Each small soundhole of an oud, an oval of 55 x 31 mm, is framed by a pale band that should look like shell from the front row, made by a shop that stocks no shell. Measured outwards from the hole's edge along both axes of the oval, the band lies between a black border that ends at 2.8 mm and another that begins at 9.2 mm, glued in a channel 0.5 mm deep in the soundboard. It carries no load, has to sit flush for varnishing, and is needed 600 times a year.

Shell-coloured acetate gives the look from sheet plastic. Sheet of 0.5 mm fills the channel exactly, so nothing has to be thinned after gluing.

The ring runs from 3 to 9 mm outside the hole's edge. That leaves 0.2 mm to each border for glue and for small errors in either cut, and a gap that narrow fills with glue and varnish. Its inner oval is 61 x 37 mm and its outer one 73 x 49 mm, both plain ellipses on the hole's own centre.

A laser cuts it in one piece. The band is 6 mm wide on the axes, so the loose ring is easy to handle, and a closed ring leaves no joint to show. It has no front or back, so the same piece serves both holes.

The model, in FreeCAD:

```python
"""Small shell ring."""

import FreeCAD as App
import Part
from FreeCAD import Vector

INLAY_T = 0.5
SMALL_HOLE = (27.5, 15.5)
SHELL_BAND = (3, 9)


def elliptic_plate(rx, ry):
    edge = Part.Ellipse(Vector(0, 0, 0), rx, ry).toShape()
    return Part.Face(Part.Wire([edge])).extrude(Vector(0, 0, -INLAY_T))


outer = elliptic_plate(SMALL_HOLE[0] + SHELL_BAND[1], SMALL_HOLE[1] + SHELL_BAND[1])
inner = elliptic_plate(SMALL_HOLE[0] + SHELL_BAND[0], SMALL_HOLE[1] + SHELL_BAND[0])
small_shell = outer.cut(inner)

result = small_shell
Part.show(result)
```
